Once a toothed belt has been laid on its pulley, something must close the open end and keep the belt from walking off sideways when the robot steers. The pulley's end face is the datum. The belt's sides lie between 15.5 and 19 mm from the axis, and its outer face runs on glass, which this part must never touch. Inside the rim, free to a radius of 12 mm, a web 2 mm thick has its far side 9.3 mm below the end face. It has four windows at 90°, each 5.2 mm wide and reaching from 9.7 to 11.7 mm from the axis. The hub in the middle is 10.7 mm across and stands 1.2 mm above the end face. Assembly is one straight push without tools. Four per robot make 80,000 a year.

A straight push without tools means snap claws, and acetal stands the bending. The part is injection moulded in one shot with its claws.

The ring is 1 mm thick with a radius of 17.5 mm. It covers 2 mm of the belt's side and stays 1.5 mm off the glass. Four claws, 5 mm wide and 1.2 mm thick, reach through the windows, and their barbs hook in 9.35 mm down, with 0.05 mm of play behind the web. Each barb bends out by 0.5 mm on the way in, a strain of 1.5 x 1.2 x 0.5 / 9.35² = 1%.

The opening in the middle is 20.5 mm square with rounded corners. It clears the hub, gives each claw a straight edge to stand on, and lets the mould's steel through to form the barbs, so no slides are needed.

The model, in build123d:

```python
"""Pulley flange. Snapped onto a pulley once the belt is on."""

import math
from build123d import *

WALL, DRAFT, RIB_DRAFT = 2, 1, 0.6
PULLEY_W = 16.6
FLANGE_R = 17.5
FLANGE_T = 1
CLAW_R, CLAW_T, CLAW_W, CLAW_BARB, CLAW_LEAN = 9.7, 1.2, 5, 0.5, 3  # the four claws catch behind the pulley's web


def at(z, sketch):
    return Plane.XY.offset(z) * sketch


def rise(run, angle):
    return run * math.tan(math.radians(angle))


def oblong(w, h, r=0, spots=((0, 0),), turn=0):
    with BuildSketch() as s:
        with Locations(*spots):
            RectangleRounded(w, h, r, rotation=turn) if r else Rectangle(w, h, rotation=turn)
    return s.sketch


def square(half, r=0):
    return oblong(2 * half, 2 * half, r)


def prism(sketch, z0, z1, draft=DRAFT, mode=Mode.ADD):
    """The sketch at z0, extruded to z1 and narrowing by the draft."""
    extrude(at(z0, sketch), abs(z1 - z0), dir=(0, 0, 1 if z1 > z0 else -1), taper=draft, mode=mode)


def peg(spots, d, z0, z1, draft=DRAFT, mode=Mode.ADD):
    """Round bosses from their root at z0 to their tip at z1, d across at the tip."""
    radii = (d / 2 + rise(abs(z1 - z0), draft), d / 2)[:: 1 if z1 > z0 else -1]
    with Locations(*[(x, y, (z0 + z1) / 2) for x, y in spots]):
        Cone(*radii, abs(z1 - z0), mode=mode) if draft else Cylinder(d / 2, abs(z1 - z0), mode=mode)


CENTRE = [(0, 0)]
CLAW_Z = -(PULLEY_W + WALL) / 2 - 0.05
CLAW_ROOT = CLAW_R + 0.05 + rise(-CLAW_Z, CLAW_LEAN)

x, root, tip = CLAW_R + 0.05, CLAW_ROOT, CLAW_Z - 2
with BuildPart() as claw:
    with BuildSketch(Plane.XZ):
        with BuildLine():
            Polyline((root, 0), (root + CLAW_T, 0), (x + CLAW_T - 0.05, tip), (x + 0.3, tip), (CLAW_R - CLAW_BARB, CLAW_Z - 0.4), (CLAW_R - CLAW_BARB, CLAW_Z), (x, CLAW_Z), close=True)
        make_face()
    extrude(amount=CLAW_W, both=True)
    prism(oblong(4 * CLAW_R, CLAW_W + 0.1), 0, tip, RIB_DRAFT, Mode.INTERSECT)
with BuildPart() as p:
    peg(CENTRE, 2 * FLANGE_R, 0, FLANGE_T, 0)
    prism(square(root, CLAW_W), 0, FLANGE_T, 0, Mode.SUBTRACT)
    with PolarLocations(0, 4):
        add(claw.part)

result = p.part
```
